A quadcopter's camera and its 8 W transmitter, 32 g together, are to float as one rigid unit between two walls; this part is the right-hand link, 2,000 a year. In mm, with x forward and z up from the floor under the craft's middle and w outward from the centreline, the transmitter's side is at w 6.5, with M2 holes on a 25.5 square about (50, 34.5). The camera's side is at w 10; it turns on an M2 hole at (85, 28.5) and is clamped by another 16 away, from level to 35° up. The wall's inner face is at w 12.5, with openings round the pivot, the clamping screw's arc and the upright ball. Rubber balls 3.1 long, with 2.8 x 2 necks, sit against it at (55, 46) and (52.7, 26.6), and one stands upright at x 92.4, w 12.4 from z 20.2; its neck is already in the wall when the wall is fitted from outside. Behind about x 46 and below z 32 the craft's body stands nearer than the wall, at w 11.3.

The link must be stiff, or the camera would shake against the transmitter. Glass-filled PA6 gives that in thin walls, and moulding forms the stepped shape in one piece.

The rear panel is 2 mm thick with its outer face at w 9.4, which leaves exactly the ball's 3.1 mm to the wall. Low pads hold it 0.9 mm off the transmitter, and a large window lets air reach that side. The rear screw heads are sunk 0.9 mm to keep free travel.

The front panel steps out to the camera's side and is 1.5 mm thick, so it clears the wall by 1 mm. An arc slot of 16 mm radius guides the clamping screw and stops it at 0° and 35°.

A 2 mm lug at z 23.3 takes the upright damper. It is a fork, open outward and 2.5 mm wide at its throat, so the 2.8 mm neck snaps in as the wall goes on.

The model, in build123d:

```python
"""Right carrier, drawn in side view from the brief's origin: x forward, y up (the brief's z), z outward (its w)."""

import functools
from math import cos, radians, sin, tan
from build123d import *

WALL = 1.5
M2_CLEAR = 2.2
STACK_WIDE_PITCH = 25.5
CHEEK_IN = 12.5
FOOT_OUT = 20.4
RAIL_TOP_Z = 20.2
DAMPERS_ACROSS, DAMPER_UPRIGHT = [(55, 46), (52.7, 26.6)], (92.4, 12.4)  # x and height of the two cross dampers; x and w of the upright one
DAMPER_NECK_D = 2.8
DAMPER_NECK_L = 2
DAMPER_BALL_L = 3.1
DAMPER_HEAD_D = 4.2
DAMPER_LEAD_IN = 0.4
FORK_GAP = (2.2, 3.2)
CAMERA_PIVOT = (85, 28.5)
CAMERA_HOLES = 16
CAMERA_W = 20
CAMERA_TILT_MIN = 0
CAMERA_TILT_MAX = 35
VTX_AT = (50, 34.5)
VTX_T = 13
CARRIER_OUT = CHEEK_IN - DAMPER_BALL_L
CARRIER_IN = CARRIER_OUT - DAMPER_NECK_L
CARRIER_REAR = [(35, 49.9), (66.8, 49.9), (66.8, 19.1), (35, 19.1)]
HEAD_RECESS_R, HEAD_RECESS = 3.2, 0.9  # leaves the dampers their travel at the rear screws
CARRIER_WINDOWS = [[(39, 43.5), (50, 43.5), (52, 41.5), (62, 41.5), (62, 31.5), (49.5, 31.5), (46.5, 25.5), (39, 25.5)]]
CARRIER_FRONT = [(64.8, 44.5), (72, 47.6), (88, 47.6), (90.5, 38), (90, 31), (95.6, 28.5), (95.6, 23.3), (82, 23.3), (79.5, 26), (79.5, 37), (72, 38), (68.5, 27), (64.8, 27)]
PIVOT_BOSS_R, PIVOT_BOSS_OUT = 5, 13.5
UP = (Align.CENTER, Align.CENTER, Align.MIN)


def polar(centre, radius, angle):
    return (centre[0] + radius * cos(radians(angle)), centre[1] + radius * sin(radians(angle)))


def shape(points, radius=0, plane=Plane.XY):
    """A face through these corners, all rounded by radius."""
    turning = sum(a[0] * b[1] - b[0] * a[1] for a, b in zip(points, [*points[1:], points[0]]))
    corners = [Vector(p) for p in (points if turning > 0 else points[::-1])]
    if not radius:
        return plane * Face(Wire.make_polygon(corners))
    rounds = []
    for before, corner, after in zip([corners[-1], *corners], corners, [*corners[1:], corners[0]]):
        u, v = (before - corner).normalized(), (after - corner).normalized()
        half = radians(u.get_angle(v)) / 2
        r = min(radius, 0.48 * tan(half) * min((before - corner).length, (after - corner).length))
        rounds.append((corner + u * (r / tan(half)), corner + (u + v).normalized() * (r / sin(half) - r), corner + v * (r / tan(half))))
    edges = [e for a, b in zip(rounds, [*rounds[1:], rounds[0]]) for e in (Edge.make_three_point_arc(*a), Edge.make_line(a[2], b[0]))]
    return plane * Face(Wire(edges))


def level(z):
    return Plane.XY.offset(z)


def arc(centre, radius, start, end):
    return Edge.make_three_point_arc(*(polar(centre, radius, a) for a in (start, (start + end) / 2, end)))


def faceted(corners):
    """The convex solid round these corners."""
    with BuildPart() as solid:
        ConvexPolyhedron([tuple(c) for c in corners])
    return solid.part


def on_edge(x, z, out, way):
    """A frame at this point whose z points along way."""
    return Plane((x, z, out), z_dir=way)


VTX_SCREWS = [(VTX_AT[0] + a * STACK_WIDE_PITCH / 2, VTX_AT[1] + b * STACK_WIDE_PITCH / 2) for a in (1, -1) for b in (1, -1)]
VTX_SEATS = [CARRIER_OUT - HEAD_RECESS * (x < VTX_AT[0]) for x, _ in VTX_SCREWS]
CARRIER_FRONT_OUT = CAMERA_W / 2 + WALL
CARRIER_LUG_Z = RAIL_TOP_Z + DAMPER_BALL_L


def tilt_slot():
    path = arc(CAMERA_PIVOT, CAMERA_HOLES, 90 + CAMERA_TILT_MIN + 0.35, 90 + CAMERA_TILT_MAX - 0.35)
    with BuildSketch() as outline:
        SlotArc(path, M2_CLEAR)
    return outline.face()


@functools.cache
def make_carrier_right():
    with BuildPart() as part:
        with BuildSketch(level(CARRIER_IN)):
            add(shape(CARRIER_REAR, 1.2))
            add([shape(w, 1.2) for w in CARRIER_WINDOWS], mode=Mode.SUBTRACT)
        extrude(amount=DAMPER_NECK_L)
        with Locations(*((*p, VTX_T / 2) for p in VTX_SCREWS)):
            Cylinder(2.2, CARRIER_IN - VTX_T / 2, align=UP)
        with Locations(*((*p, seat) for p, seat in zip(VTX_SCREWS, VTX_SEATS) if seat < CARRIER_OUT)):
            Cylinder(HEAD_RECESS_R, HEAD_RECESS, align=UP, mode=Mode.SUBTRACT)
        with BuildSketch(level(CARRIER_OUT)):
            add(shape(CARRIER_REAR, 1.2))
            add(shape(CARRIER_FRONT, 0.8), mode=Mode.INTERSECT)
        extrude(amount=CAMERA_W / 2 - CARRIER_OUT)
        with BuildSketch(level(CAMERA_W / 2)):
            add(shape(CARRIER_FRONT, 0.8))
        extrude(amount=WALL)
        with BuildSketch(level(CARRIER_FRONT_OUT)):
            with Locations(CAMERA_PIVOT):
                RegularPolygon(PIVOT_BOSS_R, 8, rotation=22.5)
        extrude(amount=PIVOT_BOSS_OUT - CARRIER_FRONT_OUT, taper=10)
        # the lug on the upright damper, and room for the damper's head
        x = DAMPER_UPRIGHT[0]
        add(carrier_lug())
        with Locations((x, CARRIER_LUG_Z + DAMPER_NECK_L, 0)):
            Box(DAMPER_HEAD_D + 0.4, 1.3, 40, align=(Align.CENTER, Align.MIN, Align.CENTER), mode=Mode.SUBTRACT)
        extrude(tilt_slot(), FOOT_OUT, mode=Mode.SUBTRACT)
        with Locations(CAMERA_PIVOT, *VTX_SCREWS):
            Hole(M2_CLEAR / 2)
        with Locations(*((*p, CARRIER_OUT) for p in DAMPERS_ACROSS)):
            CounterSinkHole(DAMPER_NECK_D / 2, DAMPER_NECK_D / 2 + DAMPER_LEAD_IN, counter_sink_angle=90)
        add([carrier_lug_hole(), carrier_fork()], mode=Mode.SUBTRACT)
    return part.part


def carrier_lug():
    return Solid.make_box(5, DAMPER_NECK_L, CARRIER_FRONT_OUT + 3 - CAMERA_W / 2, Plane((DAMPER_UPRIGHT[0] - 2.5, CARRIER_LUG_Z, CAMERA_W / 2)))


def carrier_fork():
    """Opens the lug outward: the upright damper's neck snaps in as the wall goes on."""
    x, out = DAMPER_UPRIGHT
    mouth = carrier_lug().bounding_box().max.Z
    return faceted((x + side * gap / 2, CARRIER_LUG_Z + rise, z) for gap, z in zip(FORK_GAP, (out, mouth)) for side in (1, -1) for rise in (0, DAMPER_NECK_L))


def carrier_lug_hole():
    return Solid.make_cylinder(DAMPER_NECK_D / 2, DAMPER_NECK_L + 1, on_edge(DAMPER_UPRIGHT[0], CARRIER_LUG_Z - 0.5, DAMPER_UPRIGHT[1], (0, 1, 0)))


result = make_carrier_right()
```
